- First reduction after a servo's motor. Heights are from the gear deck.
- Turns on a fixed 1.5 mm pin at about 3,460 rpm, greased, on a round seat 3.5 across at height 0.6.
- Motor pinion: 9 teeth, module 0.3, shift 0.45, tip 3.5, centres 9.15, from -0.3 to 2.1. Reduction 52:9.
- Next wheel: 50 teeth, module 0.3, tip 15.56, same centres, from 1.65 to 3.35. Reduction 5.
- Another gear on the same pin rests on this one at 3.6.
- A fixed boss opposite the motor leaves a radius of 8.35 free round the pin; the case walls on either side leave 8.2.
- Tooth forces at stall: 3.2 N from the motor, 15 N to the next wheel.
- Up to 50 °C; bores come out from 0.01 under to 0.055 over the drawn size.
- 50,000 a year.

Only 1.65 mm is free between the deck and the next wheel, so this wheel is a thin disc: 52 teeth, 15.92 across, 1.2 thick, with 0.2 below it and 0.25 above. At 3.2 N the thin face is enough.

The 10-tooth pinion on top is the harder case. It carries 15 N at module 0.3, about 60 MPa in the root with one pair bearing, which unfilled acetal takes for a short stall. It runs up to the face that carries the gear above. Its round roots are cut deeper than elsewhere, 0.32 module of clearance, for the broad tips of its mate.

Underneath, a dish 13 across and 0.4 deep drops the rim around the seat and hides the gate stubs. Bore and both toothings are moulded in the same half, so they run true. The 1.53 bore turns freely at its smallest.

CAD program (CadQuery, mm):

```python
"""First gear. The wheel that the motor drives, dished underneath, with its pinion on top.

The part's z = 0 is the underside of its rim, 0.2 above the gear deck; the names in _Z are heights from the base of the case.
"""

import math
import cadquery as cq


class Mesh:
    def __init__(self, module, pinion, wheel, centres, face, shift, pinion_d, wheel_d, backlash):  # shift: the pinion's
        self.module, self.pinion, self.wheel = module, pinion, wheel
        self.centres, self.face, self.shift = centres, face, shift
        self.pinion_d, self.wheel_d, self.backlash = pinion_d, wheel_d, backlash


MOTOR_CENTRES = 9.15
MESH_1 = Mesh(0.3, 9, 52, MOTOR_CENTRES, 1.2, 0.45, 3.5, 15.92, 0.06)  # motor to gear 1
MESH_2 = Mesh(0.3, 10, 50, MOTOR_CENTRES, 1.7, 0.6, 3.87, 15.56, 0.05)  # gear 1 to gear 2
PRESSURE_ANGLE = 20
TIP_CLEARANCE, BROAD_TIP_CLEARANCE = 0.25, 0.32  # modules; the broad tips of gear 2 need more in the round roots of their pinion


def involute(angle):
    return math.tan(angle) - angle


def profile_shift(mesh, teeth):
    """The wheel takes what the centres leave."""
    pressure, half_sum = math.radians(PRESSURE_ANGLE), (mesh.pinion + mesh.wheel) / 2
    working = math.acos(mesh.module * half_sum * math.cos(pressure) / mesh.centres)
    return mesh.shift if teeth == mesh.pinion else half_sum * (involute(working) - involute(pressure)) / math.tan(pressure) - mesh.shift


RUNNING = 0.03
PLAY = 0.1
LEAD_IN = 0.3
DECK_Z = 22.9
GEAR_GAP, DECK_GAP = 0.25, 0.2  # between faces that pass each other; under the rim of gear 1
GATE_RECESS = 0.4  # the gates of gears 1 to 3 lie this far under their faces
GEAR_1_Z = DECK_Z + DECK_GAP
GEAR_2_Z = GEAR_1_Z + MESH_1.face + GEAR_GAP
GEAR_3_Z = GEAR_2_Z + MESH_2.face + GEAR_GAP
PIN_D = 1.5
GEAR_BORE = PIN_D + RUNNING
DISH_1_D = 13


def polar(radius, angle):
    return radius * math.cos(math.radians(angle)), radius * math.sin(math.radians(angle))


def gear_outline(mesh, teeth, z, toward):
    """Involute teeth with fully rounded roots, at height z. A wheel turns a tooth, a pinion a gap, to the angle toward."""
    is_pinion, pressure, step = teeth == mesh.pinion, math.radians(PRESSURE_ANGLE), 360 / teeth
    tip_d, mate_d = (mesh.pinion_d, mesh.wheel_d) if is_pinion else (mesh.wheel_d, mesh.pinion_d)
    base_r, tip_r = mesh.module * teeth / 2 * math.cos(pressure), tip_d / 2
    clearance = BROAD_TIP_CLEARANCE if is_pinion and mesh == MESH_2 else TIP_CLEARANCE
    root_r = mesh.centres - mate_d / 2 - clearance * mesh.module
    thickness = math.pi / 2 + 2 * profile_shift(mesh, teeth) * math.tan(pressure) - mesh.backlash / 2 / mesh.module

    def roll(r):
        return math.acos(min(base_r / r, 1))

    def half_tooth(r):
        return math.degrees(thickness / teeth + involute(pressure) - involute(roll(r)))

    foot_r = root_r
    for _ in range(10):  # the flank ends where the round of the root is tangent to it
        half_gap = math.radians(step / 2 - half_tooth(foot_r))
        foot_r = root_r * math.cos(roll(foot_r) + half_gap) / (math.cos(roll(foot_r)) - math.sin(half_gap))
    radii = [foot_r + (tip_r - foot_r) * share for share in (0, 0.1, 0.2, 0.35, 0.55, 0.75, 1)]
    outline = cq.Workplane("XY", origin=(0, 0, z))
    for k in range(teeth):
        middle = toward + step * (k + is_pinion / 2)
        outline = (
            outline.spline([polar(r, middle - half_tooth(r)) for r in radii])
            .threePointArc(polar(tip_r, middle), polar(tip_r, middle + half_tooth(tip_r)))
            .spline([polar(r, middle + half_tooth(r)) for r in reversed(radii)])
            .threePointArc(polar(root_r, middle + step / 2), polar(foot_r, middle + step - half_tooth(foot_r)))
        )
    return outline.close()


def bore_edge(z):
    """Selects the round edge of the bore at height z."""
    reach = GEAR_BORE / 2 + PLAY
    return cq.selectors.BoxSelector((-reach, -reach, z - PLAY), (reach, reach, z + PLAY), boundingbox=True)


height = GEAR_3_Z - GEAR_1_Z
wheel = gear_outline(MESH_1, MESH_1.wheel, 0, -90).extrude(MESH_1.face)
pinion = gear_outline(MESH_2, MESH_2.pinion, MESH_1.face, -90).extrude(height - MESH_1.face)
dish = cq.Workplane(obj=cq.Solid.makeCone(DISH_1_D / 2, DISH_1_D / 2 - GATE_RECESS, GATE_RECESS))
bore = cq.Workplane("XY").cylinder(4 * height, GEAR_BORE / 2)

gear = wheel.union(pinion).cut(dish).cut(bore)
gear = gear.edges(bore_edge(GATE_RECESS)).chamfer(LEAD_IN / 2)
gear = gear.edges(bore_edge(height)).chamfer(LEAD_IN, LEAD_IN / 2)

result = gear
```
